- Side wall of a box that carries a swinging pruning knife, needed on the left and on the right. Datum: the knife's pin, which is upright.
- Between: an aluminium floor and roof, 52 mm apart. Their outer edges lie 37 mm outboard of the pin. The floor ends 89 mm behind it, the roof 60 mm.
- Inside: a pinion of 26.3 mm tip radius turns 45 mm behind the pin.
- It holds the knife's rubber stop, which has an M4 x 8 stud. The stop faces forward at half height, 12 mm behind the pin and 33 mm outboard, and takes 0.5 kN.
- A branch on the knife pushes floor and roof past each other, fore and aft, with 17 kN. A central plate helps, but don't count on it.
- Rain and chips. Eighty a year.

Between the pinion's tips and the outer edges there are 10.7 mm. I take 8 mm plate, flush outside, which leaves 2.7 mm of running room.

As a wall in shear it is narrowest at the roof, 48 mm. If it took the whole 17 kN there, the shear would be 17,000 / (48 × 8) = 44 MPa. Bending in its own plane adds 17 kN × 26 mm over 3,072 mm³, or 144 MPa. That suits 6061 only at full temper, so the welded carrier is heat treated afterwards.

The shape is a plain laser-cut trapezium. The front edge is upright, 12 mm behind the pin, where the knife's stop must sit. The rear edge slopes from the end of the floor to the end of the roof, so both plates are held along their full length behind the knife.

The stop's M4 thread goes into the front edge at mid height, 10 mm deep, and is tapped after welding. The cheek has no other hole, so one part serves both sides.

The part in build123d (millimetres):

```python
"""Carrier cheek. x runs rearward, with the knife's pin at x = 130; y is the height above the floor, and z goes through the plate's thickness."""

from build123d import *

KNIFE_GAP = 52
CHEEK_T = 8
CHEEK_FRONT = 142
CARRIER_ROOF_REAR = 190
CARRIER_REAR = 219
CORE = {4: 3.3, 5: 4.2, 6: 5, 8: 6.8, 10: 8.5, 12: 10.2}  # tap drills


def outline(corners, plane=Plane.XY):
    """A flat shape through corners (x, y) or (x, y, radius)."""
    with BuildSketch(plane) as shape:
        Polygon(*[c[:2] for c in corners], align=None)
        for x, y, radius in [c for c in corners if len(c) == 3]:
            fillet(shape.vertices().sort_by_distance((x, y, 0))[0], radius)
    return shape.sketch


TAP_DEEP = {4: (10, 13), 5: (12, 16), 8: (20, 25), 10: (20, 26)}  # thread, drill


def bumper_seat(x, y, thick):
    """On the front edge of a plate, whose metal lies toward +x."""
    return Plane((x, y, thick / 2), z_dir=(-1, 0, 0))


with BuildPart() as cheek:
    extrude(outline([(CHEEK_FRONT, 0), (CARRIER_REAR, 0), (CARRIER_ROOF_REAR, KNIFE_GAP), (CHEEK_FRONT, KNIFE_GAP)]), CHEEK_T)
    with Locations(bumper_seat(CHEEK_FRONT, KNIFE_GAP / 2, CHEEK_T)):
        Hole(4 / 2, TAP_DEEP[4][0])
        Hole(CORE[4] / 2, TAP_DEEP[4][1])

result = cheek.part
```
